A small pinion drives the last axis of a robot wrist. Measure along it from the front face of the forearm's bulkhead, forward positive. It meshes with a 70-tooth gear of module 2 that lies from 2 to 14 mm, at a centre distance of 87 mm. Two more gears of 144 mm outside diameter turn on that gear's axis between 16 and 42 mm and must be cleared.

Behind, a bearing of 15 × 32 × 9 mm ends at 0; in front, one of 10 × 26 × 12 mm starts at 44 mm. The drive comes through a steel tube, 20 mm outside with a 13 mm bore, that ends at -9 mm; from that end the bore is reamed to 14 mm, 33 mm deep. The big gear takes up to 100 N m in both directions, and the mesh should have 0.12 mm of backlash. It runs in grease; 400 a year.

A centre distance of 87 mm with 70 teeth of module 2 leaves 17 teeth. The tooth force is 100 / 0.07 = 1,430 N. On 12 mm of face that bends the teeth with about 200 MPa, which suits 42CrMo4 with induction-hardened teeth.

I make pinion and shaft in one piece, turned and then hobbed, as a separate gear on so thin a shaft would need a key. The toothed part is 13 mm wide and ends at 14.5 mm, 1.5 mm before the next gear. Ahead of it the shaft necks to 13 mm and passes well clear of both gears. The front shoulder stops 0.2 mm short of its bearing, so the two bearings don't fight each other.

The shank is 14.04 mm, for a shrink fit in the tube, and a 4 mm cross hole takes a pin as well, because the torque reverses. It is drilled through tube and shank together after shrinking, as two holes drilled apart would hardly line up. Shank and bearing seats are ground. The teeth are cut 0.06 mm thin, half of the backlash.

CAD program (CadQuery, mm):

```python
"""J6 pinion."""

import math
import cadquery as cq

FOREARM_L = 1400
FORE_END = 1256


def polar(r, angle, about=(0, 0)):
    return about[0] + r * math.cos(math.radians(angle)), about[1] + r * math.sin(math.radians(angle))


def steps(z, *rows):
    """A stepped profile from z through rows (diameter, to z)."""
    out = []
    for d, end in rows:
        out, z = [*out, (d / 2, z), (d / 2, end)], end
    return out


LEAD_IN = 0.5
PRESSURE_ANGLE = 20
WRIST_BACKLASH = 0.06
CLAMP_GAP = 0.2
WRIST_MODULE = 2
WRIST_PINION = 17
SLEEVE_GEARS = {4: (146, 158), 5: (160, 172), 6: (174, 186)}  # behind the wrist point
BULKHEAD = (1188, 1212)
PINION_SHANK, SHAFT_PIN = (14.04, -40), (4.08, -28)  # the shank's diameter and end, and the pin's diameter and place, from the bulkhead's front
TUBE_END = -9
PINION_FLOAT = 0.2  # between its bearings in forearm and wrist plate
BEARINGS = {"Journal": (10, 26, 12)}


def wrist_pinion_profile(axis):
    """z = 0 is the front of the bulkhead."""
    z0, z1 = (FOREARM_L - a - BULKHEAD[1] for a in SLEEVE_GEARS[axis][::-1])
    span, (journal, _, width) = FORE_END - BULKHEAD[1], BEARINGS["Journal"]
    return stud(PINION_SHANK[1], (PINION_SHANK[0], TUBE_END + CLAMP_GAP), (15, 0), (19, z0 - 0.5), (WRIST_MODULE * (WRIST_PINION + 2), z1 + 0.5), (13, span - PINION_FLOAT), (journal, span + width))


def involute(r, base):
    angle = math.acos(min(base / r, 1))
    return math.tan(angle) - angle


def tooth_gaps(module, teeth, z0, z1, backlash):
    """Involute gaps of 20 degrees; a tooth stands on +x."""
    r = module * teeth / 2
    base, root, tip = r * math.cos(math.radians(PRESSURE_ANGLE)), r - 1.25 * module, r + 1.25 * module

    def flank(at, hand):
        return polar(at, hand * math.degrees((math.pi * module / 2 + backlash) / 2 / r - involute(r, base) + involute(at, base)))

    gap = (
        cq.Workplane("XY", origin=(0, 0, z0))
        .moveTo(*flank(base, -1))
        .threePointArc(flank(r, -1), flank(tip, -1))
        .lineTo(*flank(tip, 1))
        .threePointArc(flank(r, 1), flank(base, 1))
        .lineTo(*flank(root, 1))
        .lineTo(*flank(root, -1))
        .close()
        .extrude(z1 - z0)
        .val()
    )
    return cq.Workplane("XY").polarArray(0, 180 / teeth, 360, teeth).eachpoint(lambda loc: gap.moved(loc))


def stud(z, *rows):
    return [(0, z), *steps(z, *rows), (0, rows[-1][1])]


axis = 6

pinion = (
    cq.Workplane("XZ")
    .polyline(wrist_pinion_profile(axis))
    .close()
    .revolve(360, (0, 0), (0, 1))
    .faces("<Z or >Z")
    .edges()
    .chamfer(LEAD_IN)
    .edges(cq.selectors.RadiusNthSelector(-1))
    .chamfer(LEAD_IN)
)
pin_hole = cq.Workplane("YZ", origin=(0, 0, SHAFT_PIN[1])).circle(round(SHAFT_PIN[0]) / 2).extrude(PINION_SHANK[0], both=True)

result = pinion.cut(tooth_gaps(WRIST_MODULE, WRIST_PINION, 0, FORE_END - BULKHEAD[1], WRIST_BACKLASH)).cut(pin_hole)
```
